Design the piece that a door latch's return spring pushes against. It also keeps the long spring from buckling and ends the latch's stroke.

Datum: the latch hub's axis; x negative towards the door's edge, y up, mm.
- Spring: outside 5.5, wire 0.6, 38 long when fitted, up to 15 N.
- It sits in a 5.8 bore of the latch bolt on y -4.9. With the latch out, the bore's mouth is at x -39 and its floor at x -56. From the middle of that floor a cored hole, 3.7 across at its mouth, runs on to x -62.3. The bolt must stop 13.1 further in.
- Case walls: inner faces 13 apart, 1.2 thick, each with a slot 3.1 long centred on x -9.5, open from y -5.5 to -4.2.
- A hub of 12 diameter turns at x 0 and must stay free.
- No fasteners; the case closes over it.

Needed: 150,000 a year, for 73,000 openings each.

Everything lies in one plane, so a flat blank of 1.2 mm DC01 steel will do, zinc plated.

The spring's fitted length puts its seat at x -56 + 38 = -18. There the 12.9 mm wide body gives way to a tongue 3.8 mm wide, with an arm on either side. The coil is 4.3 mm inside and the tongue's diagonal is 4.0 mm, so it slides freely. The arms are 7 mm apart and clear the coil by 0.75 mm on each side. That leaves slots 1.6 mm wide beside the tongue, more than the sheet's thickness, so they can be punched.

The tongue ends at x -42.9. That is where the bore's floor arrives after 13.1 mm, but the tip can't be the stop. Between its rounded corners the end is only 1.8 mm wide, so it enters the 3.7 mm hole in the floor, and the corners would meet the hole's rim about 0.5 mm too late, at 13.6 mm. So the arms stop the bolt. They end at x -39 + 13.1 = -25.9, where they meet its 12.7 mm wide tail on both sides of the bore's mouth. With the latch out, the tip still reaches 3.9 mm into the bore, so the coil has no unguided gap in which to buckle.

At the other end, tenons 3 mm long and 15.4 mm across drop into the wall slots and carry the thrust. The body ends at x -7, clear of the hub. The tongue's corners are rounded to 1 mm, so that it enters the coil easily.

The part in CadQuery (millimetres):

```python
"""Spring guide, lying flat: x as in the brief, y across the case, z up from the brief's y -5.5."""

from math import cos, radians
import cadquery as cq

ROUND = 0.5
CASE_T = 1.2
CASE_IN = 6.5
LEAF_X = (-9.5, 15.5)
SLOT = (3, 1.3)
LATCH_REST = 125
LATCH_SWING = 66
FINGER_REACH = 12
LATCH_SPRING = (0.6, 5.5, 38)
GUIDE_X = -18
LATCH_TAIL = -39
ARM_GAP = 7  # lets the spring through, and is wider than the bore's mouth

LATCH_TRAVEL = FINGER_REACH * (
    cos(radians(LATCH_REST - LATCH_SWING)) - cos(radians(LATCH_REST))
)


def plate(x0, x1, width, r=ROUND):
    """A plate from x0 to x1 with rounded corners."""
    return (
        cq.Workplane("XY")
        .center((x0 + x1) / 2, 0)
        .rect(x1 - x0, width)
        .extrude(CASE_T)
        .edges("|Z")
        .fillet(r)
    )


tip = GUIDE_X - LATCH_SPRING[2] + LATCH_TRAVEL
stop = LATCH_TAIL + LATCH_TRAVEL
tenon_x = LEAF_X[0]

# A strip between the case's walls, with tenons in their slots.
# Its two arms reach past the spring's seat and stop the bolt's tail.
strip = plate(stop, tenon_x + SLOT[0] / 2 + 1, 2 * CASE_IN - 0.1).cut(
    plate(stop - 1, GUIDE_X, ARM_GAP)
)
tenons = plate(tenon_x - SLOT[0] / 2, tenon_x + SLOT[0] / 2, 2 * (CASE_IN + CASE_T))
rod = plate(tip, GUIDE_X + 2, 3.8, 1)

result = strip.union(tenons).union(rod)
```
